Rotating tools on a cutting machine sit in a hollow spindle with a 40 mm H7 socket; 120 are needed a year. Height 0 is the lower face of the lower bearing. Two 45 x 58 x 7 mm bearings lie at 0 to 7 and 18 to 25 mm, with a spacer between their inner rings, 0.14 mm shorter than the gap to preload them. Above them come a 45 mm bore belt pulley with a set screw up to 43 mm, a 1.9 mm keyed sensor disc and an M45 x 1 nut 5 mm high. A fixed plate below has a 54 mm opening.

Tool shanks enter from above or below. Those from below are 70 mm long, start at -30 mm and hang by a 4 mm pin at -23.5 mm. An M4 screw at -15 mm locks any tool. The belt gives 0.9 N m, 2.7 at peak, and creasing pushes up with 700 N.

Between a 40 mm socket and 45 mm bearings only 2.5 mm of wall is left, and it also takes a thread, a flat and a keyway. So I turn it from tempered 42CrMo4 bar. Socket, bearing seat and thread are cut in one chucking, which keeps the tool true to the bearings.

Below the bearings a 49 mm collar gives them a 2 mm shoulder and passes the 54 mm opening. At 700 N that shoulder sees little over 2 MPa. The collar's 4.5 mm wall holds the M4 locking thread and the bayonet slot for the 4 mm pin.

The seat is 0.01 mm over size up to 23 mm, then tapers to 44.97 mm at 25 mm, so the bearings slide freely over the upper half and grip once they reach the seat. Their bores may be as small as 44.988 mm, so a plain 45 mm could be 0.012 mm too thick. From 25 mm up, the sleeve is turned to between 44.96 and 44.975 mm, which leaves them at least 0.013 mm of play. The nut clamps pulley and bearings against the collar. A 0.5 mm flat keeps the set screw's burr off the pulley's bore. Zinc plating protects the collar's outside. A coat of 0.008 mm would add 0.016 mm to the seat's diameter and take as much from the socket's, so the socket, the shoulder and all above it are masked, and oiled instead.

The model, in CadQuery:

```python
"""Sleeve."""

import cadquery as cq

LEAD_IN = 0.5
LIGHT_FIT = 0.01
SLIDE_FIT = 0.03
BEARING_6809_BORE = 45
SEAT_DEPTH = 25
SOCKET_D, COLLAR_D, COLLAR_L, SLEEVE_L, DRIVE_PIN = 40, 49, 30, 50, 4  # 40 H7 tool socket
DRIVE_PIN_Z = 6.5
BAYONET_XS = (4.5, 11)
LOCK_Z = COLLAR_L / 2
PULLEY_Z = 27
PULLEY_L = 16
PULLEY_HUB_L = 7
PULLEY_SCREW_Z = 4
FLAT = 0.5
FLAG_KEY_W, FLAG_KEY_H = 4, 1
FLAG_Z = PULLEY_Z + PULLEY_L


def prism(x, y, z):
    """A rectangular block between limits."""
    return cq.Workplane("XY", origin=(x[0], y[0], z[0])).box(x[1] - x[0], y[1] - y[0], z[1] - z[0], centered=False)


d = BEARING_6809_BORE
upper = d - SLIDE_FIT  # turned to 44.96 to 44.975 mm, so that bearings with the smallest bore, 44.988 mm, slide over it
half_section = [  # (diameter, z)
    (SOCKET_D + 2 * LEAD_IN, -COLLAR_L),
    (COLLAR_D - 2 * LEAD_IN, -COLLAR_L),
    (COLLAR_D, LEAD_IN - COLLAR_L),
    (COLLAR_D, 0),
    (d + LIGHT_FIT, 0),
    (d + LIGHT_FIT, SEAT_DEPTH - 2),
    (upper, SEAT_DEPTH),  # a taper leads the bearings onto their seat
    (upper, SLEEVE_L - LEAD_IN),
    (upper - 2 * LEAD_IN, SLEEVE_L),
    (SOCKET_D, SLEEVE_L),
    (SOCKET_D, LEAD_IN - COLLAR_L),
]
sleeve = (
    cq.Workplane("XZ")
    .polyline([(diameter / 2, z) for diameter, z in half_section])
    .close()
    .revolve(360, (0, 0, 0), (0, 1, 0))
)

screw_z = PULLEY_Z + PULLEY_SCREW_Z
pulley_flat = prism((-d / 2, d / 2), (-d / 2, FLAT - d / 2), (screw_z - PULLEY_HUB_L / 2, screw_z + PULLEY_HUB_L / 2))

key_w = FLAG_KEY_W + 0.1
flag_keyway = (
    prism((-key_w / 2, key_w / 2), (-d / 2, FLAG_KEY_H + 0.2 - d / 2), (FLAG_Z - 2, SLEEVE_L + 3))
    .edges("|Y")
    .fillet(2)
)

# a tool hangs in this bayonet
pin_w = DRIVE_PIN + 0.1
pin_travel = BAYONET_XS[0] + 2
bayonet_slot = (
    cq.Workplane("XZ")
    .center(pin_travel / 2, DRIVE_PIN_Z - COLLAR_L)
    .slot2D(pin_travel + pin_w, pin_w)
    .extrude(COLLAR_D)
)
bayonet_entry = (
    prism(BAYONET_XS, (-COLLAR_D, 0), (-COLLAR_L - 3, DRIVE_PIN_Z + pin_w / 2 - COLLAR_L))
    .edges("|Y")
    .fillet(2)
)

lock_hole = cq.Workplane("XZ").center(0, LOCK_Z - COLLAR_L).circle(4 / 2).extrude(COLLAR_D / 2)

result = (
    sleeve
    .cut(pulley_flat)
    .cut(flag_keyway)
    .cut(bayonet_slot)
    .cut(bayonet_entry)
    .cut(lock_hole)
)
```
